The window of an outdoor play counter has a red edge of four pieces, and this one lies along the top or bottom of the opening, on the face of a 12 mm board. From its middle, M4 sleeve nuts with 6 mm sleeves come through the board at 0 and 289 mm each way, their ends level with the board's face; the outer two can slide 2.7 mm each way towards or away from the window's middle, which lies 194 mm below or above the strip's. The upright pieces begin 289 mm each way and have hollows of 26.9 mm radius, 9.2 mm deep and 40 mm across, to receive its ends. Children rub against it, it must keep its colour without repainting from −10 to +50 °C, and 400 are needed a year.

Colour that needs no repainting has to go right through, so I use red UV-stabilised HDPE sheet, 12.5 mm thick. At 400 a year it is routed, not moulded, and every feature is cut from the front in one set-up.

The strip is 40 mm wide to match the hollows. Its ends are arcs of 26.7 mm radius that reach 9 mm into the uprights, with 0.2 mm play. They keep the pieces in line without glue, which holds badly on HDPE.

The plastic grows about 0.2 mm per metre and degree. For 30 °C, each outer screw, 348 mm from the window's middle, moves 0.348 × 0.2 × 30 = 2.1 mm, within the nuts' 2.7 mm. The middle screw locates the strip.

Its three 4.5 mm holes have 10 mm countersinks at 90°, so M4 heads sit about 0.5 mm deep. The sleeves press on the back of the strip, and the board stays free. The long front edges are rounded by 3 mm for bare arms.

CAD program (OpenSCAD, mm):

```openscad
// Cross strip.

$fn = 96;

WINDOW_W = 578;
STRIP_W = 40;
STRIP_T = 12.5;
STRIP_R = 3;
NOSE = 9;
CLEAR_D = 4.5;
FRAME_SINK_D = 10;
ROW = [-1, 0, 1];
CROSS_SCREWS = [for (i = ROW) [i * WINDOW_W / 2, 0]];

// radius of the arc that spans the strip's width and rises by NOSE
NOSE_R = (pow(STRIP_W / 2, 2) + pow(NOSE, 2)) / (2 * NOSE);
LENGTH = WINDOW_W + 2 * NOSE;
eps = 0.01;

// cross-section, with the two long top edges rounded
module section() {
    hull() {
        for (side = [-1, 1])
            translate([side * (STRIP_W / 2 - STRIP_R), -STRIP_R])
                circle(r = STRIP_R);
        translate([-STRIP_W / 2, -STRIP_T])
            square([STRIP_W, STRIP_T - STRIP_R]);
    }
}

// bar with bowed ends
module strip() {
    intersection() {
        translate([-LENGTH / 2 - eps, 0, 0])
            rotate([90, 0, 90])
                linear_extrude(LENGTH + 2 * eps)
                    section();
        translate([0, 0, -STRIP_T - 1])
            linear_extrude(STRIP_T + 2)
                hull()
                    for (side = [-1, 1])
                        translate([side * (LENGTH / 2 - NOSE_R), 0])
                            circle(r = NOSE_R, $fn = 192);
    }
}

// through hole with a 90 degree countersink, down from z = 0
module csk_hole(d, sink_d) {
    translate([0, 0, -STRIP_T - 1])
        cylinder(d = d, h = STRIP_T + 2);
    translate([0, 0, -sink_d / 2])
        cylinder(r1 = 0, r2 = sink_d / 2 + eps, h = sink_d / 2 + eps);
}

difference() {
    strip();
    for (p = CROSS_SCREWS)
        translate(p)
            csk_hole(CLEAR_D, FRAME_SINK_D);
}
```
